Technicians reach the tower's wiring through an opening in its flat back wall, 176 mm wide and 170 high. Please design the lid. It also carries the fan that blows air in, with a filter on the outside over the same spot.

Taking the opening's centre as datum, the wall has four 4.5 mm holes at 99 mm either side and 80 up and down. The fan has a 60 mm frame, a 57 mm throat and holes on a 50 mm square, and it must fit inside the opening, as high up as it can sensibly go. Screw heads on the wall, 98 mm either side, limit you to 114 mm upward and 116 downward; the flat wall is 250 mm wide. Fingers must not get at the blades, even with the filter off. Indoors, dusty, 120 a year.

The wall is flat, so the lid can be a flat plate: 3 mm ABS cut from sheet, with no forming tool. At 216 × 200 mm with 12 mm corners it overlaps the opening by 20 mm at the sides and 15 mm above and below. That covers the wall's four screw holes and stays clear of the screw heads.

The fan sits 45 mm above the centre. Its frame then ends 75 mm up, 10 mm inside the opening's edge. Four holes on the 50 mm square can clamp fan and filter with the same screws.

Instead of one round hole there are seven slots, 4 mm wide at 7.5 mm pitch, which keep fingers out. They shorten from 56 to 32 mm to follow the round throat and leave the plate whole round the screws. Together they open about 1,270 mm².

The model, in CadQuery:

```python
"""Hatch."""

import cadquery as cq

WALL = 3  # thickness of the ABS sheet
CLEAR = {3: 3.4, 4: 4.5, 5: 5.5, 6: 6.6, 8: 9, 12: 13}
HATCH = (216, 200)
HATCH_SCREWS = (99, 80)
FAN_RISE = 45
FAN_SCREWS = 50


def four(x, y, cx=0, cy=0):
    return [(cx + i * x, cy + j * y) for i in (-1, 1) for j in (-1, 1)]


p = (
    cq.Workplane("XY")
    .box(*HATCH, WALL, centered=(True, True, False))
    .edges("|Z")
    .fillet(12)
    .pushPoints(four(*HATCH_SCREWS) + four(FAN_SCREWS / 2, FAN_SCREWS / 2, 0, FAN_RISE))
    .circle(CLEAR[4] / 2)
    .cutBlind(WALL)
)

for k in range(-3, 4):
    p = (
        p.pushPoints([(0, FAN_RISE + 7.5 * k)])
        .slot2D((56, 54, 48, 32)[abs(k)], 4)
        .cutBlind(WALL)
    )

result = p
```
